A desk robot shows its two blue eye lamps through a dark visor, which should hide the circuit board behind it while the lamps are off. It fills a window in a ball-shaped head of 39 mm radius. From the ball's centre the window runs from 10.8 below to 21.5 above, is 61.5 wide and 32.3 high, and has corners of about 14.5. Inside the head, three posts for 2.2 mm screws point backward at (±11, -14.6) and (0, 25.6), across and up, and end 20.6 in front of the centre. The lamp board is held by the two lower screws, with its front face 19 in front of the centre. The robot falls on its face now and then, and pupils touch the visor daily. The maker needs 3,000 a year.

The lamps must shine through and the part must survive falls, so I choose smoked polycarbonate, injection-moulded in a polished tool.

The front is part of a ball of 39.2 mm radius, 0.2 proud of the head, and 1.8 thick. A skirt of about 1.4 mm follows the window's edge back to 19 mm in front of the centre. It fills the window with about 0.1 mm of clearance a side and stiffens the lens.

Three tabs stand out from the skirt's rear edge, behind the head's wall, so no fixing shows. They are 1.6 thick, which exactly fills the space between the posts and the lamp board; the two lower screws clamp board and visor together. The visor goes in from behind, and a knock from the front presses the tabs away from the posts: the upper one onto its screw head, the lower two onto the lamp board, which the other two heads hold. Whether tabs, board and screws stand a fall on the face is still to be tried on the first mouldings.

From a sharp inner corner polycarbonate cracks under a blow. So the corners where the tabs meet the skirt, and the skirt meets the lens, have a radius of 0.5 mm. The tabs' front edges are rounded by as much, which lets the radius run round each tab without a break; the flat between them, 5.4 wide, still takes the whole end of the post.

The model, in CadQuery:

```python
"""Visor, from the centre of the head's ball: X across, Y up, Z forward."""

import math
import cadquery as cq

WALL = 1.8
RIB_DRAFT = 0.55  # degrees, on the skirt
CLEAR_D = 2.4
HEAD_R = 39
VISOR = [(0, -11.2, 110), (31, -8.4, 14.4), (30, 21.4, 15), (-30, 21.4, 15), (-31, -8.4, 14.4)]
VISOR_TABS, VISOR_TAB_Z, VISOR_TAB_T = [(-11, -14.6), (11, -14.6), (0, 25.6)], 19, 1.6
CORNER_R = 0.5  # in the inner corners, from which polycarbonate would crack


def outline(points, grow=0.0, z=0.0):
    """The closed outline through corners (x, y, radius), moved outward by grow."""
    corners = [cq.Vector(p[0], p[1]) for p in points]
    path = cq.Workplane("XY", origin=(0, 0, z))
    for k, corner in enumerate(corners):
        a, b = (corner - corners[k - 1]).normalized(), (corners[(k + 1) % len(corners)] - corner).normalized()
        bend = a.getAngle(b)
        corner = corner + cq.Vector(a.y + b.y, -a.x - b.x) * (grow / (1 + a.dot(b)))
        r = points[k][2] + grow
        reach = r * math.tan(bend / 2)
        start, end = corner - a * reach, corner + b * reach
        middle = corner + (b - a).normalized() * (r / math.cos(bend / 2) - r)
        path = path.lineTo(start.x, start.y) if k else path.moveTo(start.x, start.y)
        path = path.threePointArc(middle, end)
    return path.close()


def prism(points, z0, z1, grow=0.0, draft=RIB_DRAFT):
    """An outline, true at z0, drawn to z1; with a positive draft it narrows toward +z."""
    return outline(points, grow, z0).extrude(z1 - z0, taper=draft)


def ball(r):
    """A ball whose poles and seam lie clear of the lens, so that its edge can be rounded."""
    return cq.Workplane("XZ").sphere(r)


def visor_form(wall=0.0):
    """The lens, on a skirt that reaches into the head."""
    return prism(VISOR, VISOR_TAB_Z - wall, 42, 0.1 - 0.8 * wall).intersect(ball(HEAD_R + 0.2 - wall))


def visor_room():
    """The room inside the skirt; its rounded front edge leaves the radius between skirt and lens."""
    return visor_form(WALL).faces("%SPHERE").edges().fillet(CORNER_R)


def tab(x, y):
    """The tab for the screw at (x, y), run on through the skirt; its front edge is rounded, so that the radius at its root can follow it."""
    inward = math.copysign(4, y)
    return (
        cq.Workplane("XY", origin=(x, y - inward, VISOR_TAB_Z))
        .slot2D(8 + 6.4, 6.4, 90)
        .extrude(VISOR_TAB_T)
        .faces(">Z")
        .edges()
        .fillet(CORNER_R)
        .moveTo(0, inward)
        .circle(CLEAR_D / 2)
        .cutBlind(VISOR_TAB_T)
    )


part = visor_form()
for x, y in VISOR_TABS:
    part = part.union(tab(x, y))  # cleaned, so that tabs and skirt share one rear face

# The tabs' roots are the only edges at their height that lie between -11 and 22 in Y
part = (
    part.edges()
    .filter(lambda e: 0.1 < e.Center().z - VISOR_TAB_Z < VISOR_TAB_T + 0.1 and -11 < e.Center().y < 22)
    .fillet(CORNER_R)
)

result = part.cut(visor_room(), clean=False)
```
